Tie lines hold a satellite's solar paddles and antennas folded until they are burnt through. Each line ends on a small post that also sets its tension.
- The post stands on a flat face, under the 3.8 mm head of an M2 screw, which locks it.
- The worst line is 0.5 mm thick and pulls 50 N. It is hitched and glued, with three turns, right at the face.
- Turning the post by half a turn must take in at least 4.5 mm of line.
- Students turn it with a 4 mm open spanner.
- Post and 2 mm screw head together may stand 7 mm off the face.
- It works in vacuum. Eight are needed a year.

The post works as a tiny windlass. Its waist is 3.2 mm across, so the line's centre runs on 3.7 mm and half a turn takes in π x 3.7 / 2 = 5.8 mm. At 50 N that asks for 50 x 1.85 = 93 N mm, easy with a spanner.

The waist is 2.3 mm high. Three turns of 0.5 mm line would fill only 1.5 mm, but the half turn that tensions the line is added to them: with 3.5 turns, four widths lie side by side on one half of the waist and take 4 x 0.5 = 2 mm, or 2.25 mm if they are wound as an even helix. On a 1.5 mm waist the last half turn would ride up on the others, where the hexagon's flats no longer hold it. The line is wound from the hexagon down, so that it pulls right at the face; wound upwards, it would pull 2 mm above it.

Above the waist a 4 mm hexagon, 1.2 mm high, takes the spanner and stops the turns from climbing off. That is enough for the spanner at 93 N mm: a thin M2 nut is no higher. Total height is 3.5 mm, or 5.5 with the screw head.

A 2.2 mm bore lets the post turn on the M2 screw and leaves 0.5 mm of wall at the waist. Hexagon brass bar already has the flats, so only waist, bore and ends are turned.

CAD program (OpenSCAD, mm):

```openscad
// Tie bush. Hexagonal, with a waist for the line.

$fn = 96;

CLEAR_M2 = 2.2;
BUSH_HEIGHT = 3.5;
TIE_WAIST = [3.2, 2.3];  // diameter, height: 3.5 turns of 0.5 line take 2.25
TIE_FLATS = 4;
eps = 0.01;

module bush() {
    difference() {
        union() {
            cylinder(d = TIE_WAIST[0], h = TIE_WAIST[1] + eps);
            translate([0, 0, TIE_WAIST[1]])
                cylinder(r = TIE_FLATS / 2 / cos(30), h = BUSH_HEIGHT - TIE_WAIST[1], $fn = 6);
        }
        translate([0, 0, -eps])
            cylinder(d = CLEAR_M2, h = BUSH_HEIGHT + 2 * eps);
    }
}

bush();
```
